Two of these, all alike, support a small two-wheeled classroom robot at front and rear: 600 a year. Heights are from the floor beneath the rear one.

1. Each sits in a downward-facing seat: a 45 degree cone that starts 14 mm across at 15 mm height and narrows upward.
2. A 2.9 mm thread-forming screw, 13 mm long, comes down the axis. Its head rests at 22.6 mm, above a 3.4 mm hole.
3. The front seat lies 6 mm higher, at the end of a bore 14.6 mm wide. Measured on the skid itself, the bore's mouth is at 9 mm.
4. The rear one slides on floors at up to 1 m/s under about 1 N, in any direction, and must ride up the edge of a 5 mm mat.
5. A hand on the robot can put 100 N on either.

Sliding in any direction calls for a round foot, and the mat sets its profile. The tip has an 8 mm radius and runs into a 40 degree flank that reaches 5.1 mm up, so a 5 mm edge still meets the slope and not the upright rim. The foot is 18 mm across.

Above it the body narrows to 14 mm at 8.5 mm height, which lets the same piece enter the front bore. The top is a 45 degree cone, 3 mm high, that centres itself in the seat as the screw draws it up. The 2.5 mm pilot hole is 11 mm deep, so the screw's tip stays clear of its end.

It is printed in solid PLA, dome up, in 0.1 mm layers for a smooth sliding face. Under 100 N the 14 mm body sees less than 1 MPa.

The model, in build123d:

```python
"""Skid."""

from math import cos, radians, sin, tan
from build123d import *

SKIRT_Z = 15
PILOT_29 = 2.5
SKID_D = 14
SKID_CONE_H = 3
FOOT_D, FOOT_TIP_R, FOOT_RAMP, FOOT_RIM_Z = 18, 8, 40, 6.5  # the foot's flank rides up the edge of a 5 mm mat

r, foot, top, ramp = SKID_D / 2, FOOT_D / 2, SKIRT_Z + SKID_CONE_H, radians(FOOT_RAMP)
tip_r, tip_z = FOOT_TIP_R * sin(ramp), FOOT_TIP_R * (1 - cos(ramp))
with BuildPart() as skid:
    with BuildSketch(Plane.XZ):
        with BuildLine():
            RadiusArc((0, 0), (tip_r, tip_z), -FOOT_TIP_R)
            Polyline((tip_r, tip_z), (foot, tip_z + (foot - tip_r) * tan(ramp)), (foot, FOOT_RIM_Z), (r, FOOT_RIM_Z + foot - r),
                     (r, SKIRT_Z), (r - SKID_CONE_H, top), (0, top), (0, 0))
        make_face()
    revolve(axis=Axis.Z)
    with Locations((0, 0, top)):
        Hole(PILOT_29 / 2, 11)

result = skid.part
```
